This shaft carries a small robot's road wheel and takes its torque from a slip clutch, 0.2 N m at most. Distances are from the gearbox's outer face. Two plain 3.06 mm bores support it, one from 0.3 mm outside to 1.2 mm inside, the other from 11.3 to 13.3 mm inside. The clutch is pressed on from the inner end, between 5 and 9.5 mm, and must stop at 1.7 mm. A DIN 6799 ring of size 2.3 holds a washer whose far face is at 10.6 mm, against 27 N of spring force. The wheel has a D-shaped bore, 3 mm and 2.5 mm over the flat, which starts 3 mm outside; its middle plane is at 9 mm, and it may carry the robot's full 4 N, with 2 N sideways at the floor, 35 mm below the axle. Yearly: 20,000.

Round work with a collar and a groove is a lathe job, and stainless 303 turns cleanly and will not rust in students' hands. The shaft is turned to 3 mm and is 22.9 mm long, from 13.2 mm inside to 9.7 mm outside.

A collar of 4.5 by 0.4 mm stops the clutch at 1.7 mm. Its other face runs against the gearbox wall with 0.1 mm of play, so one feature does both jobs. The ring's groove is 2.3 mm in diameter and 0.65 mm wide, at the inner end, where no drive torque passes.

A smooth shaft would not do where the clutch must grip it. 0.2 N m at 1.5 mm radius is 133 N, and the clutch's acetal hub creeps, so a plain press fit can't be trusted to hold that for long. A straight knurl from 5 to 9.5 mm inside therefore holds the hub by its shape: 32 ridges, rolled up to 3.1 mm over their crests, with roots at 2.9 mm. Even if the acetal fills only half of their 0.1 mm depth, it bears on 32 × 0.05 mm × 4.5 mm = 7.2 mm², and 133 N presses it with 18.5 MPa, against a yield near 65 MPa. The knurl ends 1.8 mm short of the inner bore, which its crests wouldn't enter.

The flat is milled from 1 mm outside to the tip. Bending is worst where it begins: 4 N × 8 mm + 2 N × 35 mm = 102 N mm on about 2 mm³ is 51 MPa, far below yield. A small centre hole in the inner end takes the tailstock, which steadies so thin a bar. Both ends have 0.3 mm chamfers to enter the bores and the wheel.

The part in build123d (millimetres):

```python
"""Output shaft."""

from math import radians, tan
from build123d import *

CASE_WALL = 1.2
SHAFT_D, SHAFT_FLAT, SHAFT_OUT = 3.0, 1.0, 9.7
SHAFT_IN = 13.2
COLLAR_D = 4.5
KNURL, KNURL_D, KNURL_RIDGES = (-9.5, -5.0), (2.9, 3.1), 32  # its ends, and its diameters over roots and crests
CENTRE_HOLE = 1.0
END_PLAY = 0.1
OUTPUT_Z = (-4.8, -1.5)
CLUTCH_Z = (-2.8, -1.7)
CLUTCH_FITTED = 5.3
WASHER_T = 0.5
RING_T = 0.6
GROOVE_D = 2.3
GROOVE_WIDTH = 0.65
SPRING_FOOT = OUTPUT_Z[0] - CLUTCH_FITTED
GROOVE_Z = SPRING_FOOT - WASHER_T - RING_T
COLLAR_Z = (CLUTCH_Z[1], -CASE_WALL - END_PLAY)


def outline(points, radius=0):
    clockwise = sum(a[0] * b[1] - a[1] * b[0] for a, b in zip(points, points[1:] + points[:1])) < 0
    with BuildSketch() as sketch:
        Polygon(*(points[::-1] if clockwise else points), align=None)
        if radius:
            fillet(sketch.vertices(), radius)
    return sketch.sketch


def rect(x0, x1, y0, y1, radius=0):
    return outline([(x0, y0), (x1, y0), (x1, y1), (x0, y1)], radius)


def discs(radius, places=((0, 0),)):
    with BuildSketch() as sketch:
        with Locations(*places):
            Circle(radius)
    return sketch.sketch


def prism(sketch, z0, z1):
    return Part([Solid.extrude(Pos(0, 0, z0) * face, (0, 0, z1 - z0)) for face in sketch.faces()])


def turned(sketch):
    """A sketch of radius and z, revolved about z."""
    return Part([Solid.revolve(Plane.XZ * face, 360, Axis.Z) for face in sketch.faces()])


FLAT_START, SHAFT_CHAMFER, CENTRE_DEPTH = 1.0, 0.3, CENTRE_HOLE / 2 / tan(radians(30))

with BuildPart() as shaft:
    add(prism(discs(SHAFT_D / 2), -SHAFT_IN, SHAFT_OUT))
    chamfer(shaft.edges().filter_by(GeomType.CIRCLE), SHAFT_CHAMFER)
    add(prism(discs(COLLAR_D / 2), *COLLAR_Z))  # the clutch's stop and the thrust face
    # Straight knurl that the clutch is pressed on
    ridges = [tuple((Rot(0, 0, 180 * k / KNURL_RIDGES) * Pos(KNURL_D[k % 2] / 2, 0, 0)).position)[:2] for k in range(2 * KNURL_RIDGES)]
    add(prism(discs(SHAFT_D) - discs(SHAFT_D / 2 - 0.2), *KNURL), mode=Mode.SUBTRACT)
    add(prism(outline(ridges), *KNURL))
    add(turned(outline([(0, -SHAFT_IN), (CENTRE_HOLE / 2, -SHAFT_IN), (0, CENTRE_DEPTH - SHAFT_IN)])), mode=Mode.SUBTRACT)  # centre hole
    add(prism(rect(-SHAFT_D, SHAFT_D, SHAFT_FLAT, SHAFT_D), FLAT_START, SHAFT_OUT), mode=Mode.SUBTRACT)
    add(prism(discs(SHAFT_D) - discs(GROOVE_D / 2), GROOVE_Z, GROOVE_Z + GROOVE_WIDTH), mode=Mode.SUBTRACT)  # for the retaining ring

result = shaft.part
```
